The side wall of a control cabinet has two windows, each 150 mm square with R4 corners, in 2 mm sheet steel. Each needs a panel that lets air through and turns dripping water away. The panel is fixed from inside, where the wall is flat all round the window. A filter mat, 160 × 250 × 10 mm, is then glued on its inner face, so keep that face free of anything that stands up. The wall is upright, and the cabinet has to reach IP43 with the mat in place. There is no fan at this spot. We make twenty of these panels a year, and can't have a die made for them.

Louvres that open downward pass air and shed drips. A turret punch forms them one after another with a stock tool, so twenty a year need no die.

The blank is 1.5 mm DC01, sheared to 180 × 210 mm. It laps the window by 15 mm at the sides and 30 mm above and below, which gives room for spot welds from inside.

Six louvres, 130 mm long and 22 mm apart, fit within the window with 10 mm to spare at each end. They are pushed 8 mm outward, so they stand 6 mm proud of the wall, and the inner face stays flat for the mat. Each opens about 6.5 mm high, which makes some 47 cm² for the panel.

The part in CadQuery (millimetres):

```python
"""Cabinet vent."""

import cadquery as cq

VENT_LAP = 15
VENT_T = 1.5
LOUVRE_W = 14
LOUVRE_H = 8
LOUVRE_PITCH = 22
LOUVRE_END = 10
CABINET_VENT = 150
CABINET_VENT_ROWS = 6


def louvre(length, z):
    """The hood of one louvre, open toward -y."""
    ends = (
        cq.Workplane("XZ")
        .polyline([
            (-length / 2, z),
            (length / 2, z),
            (length / 2 - LOUVRE_H, z + LOUVRE_H),
            (LOUVRE_H - length / 2, z + LOUVRE_H),
        ])
        .close()
        .extrude(LOUVRE_W, both=True)
    )
    return (
        cq.Workplane("YZ")
        .polyline([(-LOUVRE_W / 2, z), (LOUVRE_W / 2, z), (-LOUVRE_W / 2, z + LOUVRE_H)])
        .close()
        .extrude(length / 2, both=True)
        .intersect(ends)
    )


width = CABINET_VENT
height = CABINET_VENT
rows = CABINET_VENT_ROWS

hood, hollow = louvre(width - 2 * LOUVRE_END, 0), louvre(width - 2 * LOUVRE_END, -VENT_T)
places = cq.Workplane("XY").rarray(1, LOUVRE_PITCH, 1, rows)
panel = (
    cq.Workplane("XY", origin=(0, 0, -VENT_T))
    .box(width + 2 * VENT_LAP, height + 4 * VENT_LAP, VENT_T, centered=(True, True, False))
    .union(places.eachpoint(lambda loc: hood.val().moved(loc)))
    .cut(places.eachpoint(lambda loc: hollow.val().moved(loc)))
)

result = panel
```
